Four loose wires run along the outside of a 1.5 mm laminate panel before they enter an instrument's bay, and a tug on them must not reach the solder joints and plugs inside. Two wires are 1.2 mm thick and two 0.9 mm, lying side by side in one row on the panel. This part presses them flat through a silicone pad, 6 mm long, 4.8 mm wide and 2 mm thick, and should hold against a 10 N pull on either pair. The pad's silicone is a phenyl grade of 60 Shore A, which stays soft down to -100 C; common grades go stiff well before that. The panel has two holes for M2 screws, 11 mm apart, one on each side of the row. It sits outdoors on Mars, at -100 C; we build two a year.

The grip has to squeeze two wire sizes at once, so the pad does the evening out and the metal only sets the height. It is a small bridge milled from aluminium bar, 17 x 7 mm and 4 mm thick. The channel under it is 5 mm wide for a row of 4.2 mm, and 2.5 mm deep.

The 2 mm pad then has 0.5 mm left above the panel. The thick wires sink 0.7 mm into it and the thin ones 0.4 mm. That should hold about 24 N on the thick pair and 14 N on the thin one, which a pull test must confirm. The feet bottom on the panel, so tightening the screws harder can't crush the wires. Beside each 2.2 mm screw hole 1.9 mm of metal remain on both sides.

CAD program (build123d, mm):

```python
"""Cable grip."""

from build123d import *

CLEARANCE = {2: 2.2, 2.5: 2.7, 3: 3.4, 4: 4.5, 5: 5.5, 6: 6.6}  # ISO 273
GRIP_W = 7
GRIP_H = 17
GRIP_T = 4
GRIP_PITCH = 11
GRIP_WAY = (5, 2.5)
STANDING = (Align.CENTER, Align.CENTER, Align.MIN)

with BuildPart() as grip:
    Box(GRIP_W, GRIP_H, GRIP_T, align=STANDING)
    Box(GRIP_W, *GRIP_WAY, align=STANDING, mode=Mode.SUBTRACT)
    with GridLocations(0, GRIP_PITCH, 1, 2):
        Hole(CLEARANCE[2] / 2)

result = grip.part
```
